A 34 kg control cabinet hangs on the front of two steel uprights, and this piece joins them, once near the cabinet's foot and once near its top, 420 mm apart.

From the centre plane, each upright's front face runs from 72 to 122. The cabinet's back has M8 threads at 150 on each side, and its bolts come from behind, with 13 mm heads that need a socket. The cabinet is 370 wide and nothing should show beside it. Its centre of gravity is about 100 mm in front of its back. It must come off for service. Outdoors, painted with the uprights; 80 a year.

The bolts lie 28 mm outside the uprights, so a straight bar across both faces reaches them and leaves room for a socket beside the tube. A flat bar 30 x 5, sawn to 330 mm, ends 15 mm beyond each hole and 20 mm inside the cabinet's edge.

The load is small. The cabinet's 334 N, 100 mm out, makes 33 Nm, which the two bars share as 80 N of push and pull over their 420 mm. Mild steel S235 is ample, and welds to the uprights' faces.

The 5 mm thickness also holds the cabinet's back off the uprights, so the painted sheet does not rub on them. The holes are 9 mm for the M8 bolts. That half millimetre all round takes up the weld's pull when four threads have to line up.

The model, in build123d:

```python
"""Cabinet bearer."""

from math import radians, tan
from build123d import *

X, Y, Z = Vector(1, 0, 0), Vector(0, 1, 0), Vector(0, 0, 1)
CUT = Mode.SUBTRACT
SIDES = (-1, 1)  # near, far
BEARER_W = 30
BEARER_T = 5
BEARER_BOLT_Y = 150


def place(at, z=Z, x=None):
    """A place whose z axis points along z."""
    z = Vector(z)
    return Location(Plane(origin=at, z_dir=z, x_dir=x or (X if abs(z.X) < 0.9 else Y)))


def turned(profile, mode=Mode.ADD, at=Location()):
    """Revolves the points (radius, z) about z."""
    with BuildSketch(Plane(at * Location(Plane.XZ))) as outline:
        Polygon(*profile, align=None)
    revolve(outline.sketch, Axis(at.position, Plane(at).z_dir), mode=mode)


def hole(at, along, d, depth):
    return {"at": list(at), "along": list(along), "d": d, "depth": depth}


def drill(holes):
    """Cuts drilled holes with their 118 degree points; threads are plain at the major diameter."""
    for h in holes:
        r, depth = h.get("ream", h["d"]) / 2, h["depth"]
        mouth = [(h["tap"] / 2, 0), (h["tap"] / 2, h["tap_depth"]), (r, h["tap_depth"])] if "tap" in h else [(r, 0)]
        turned([(0, 0), *mouth, (r, depth), (0, depth + r / tan(radians(59)))], CUT, place(h["at"], h["along"]))


BEARER_HOLES = [hole((0, s * BEARER_BOLT_Y, BEARER_T / 2), -Z, 9, BEARER_T + 2) for s in SIDES]
BEARER_LENGTH = 2 * BEARER_BOLT_Y + BEARER_W

with BuildPart() as bearer:
    Box(BEARER_W, BEARER_LENGTH, BEARER_T)
    drill(BEARER_HOLES)

result = bearer.part
```
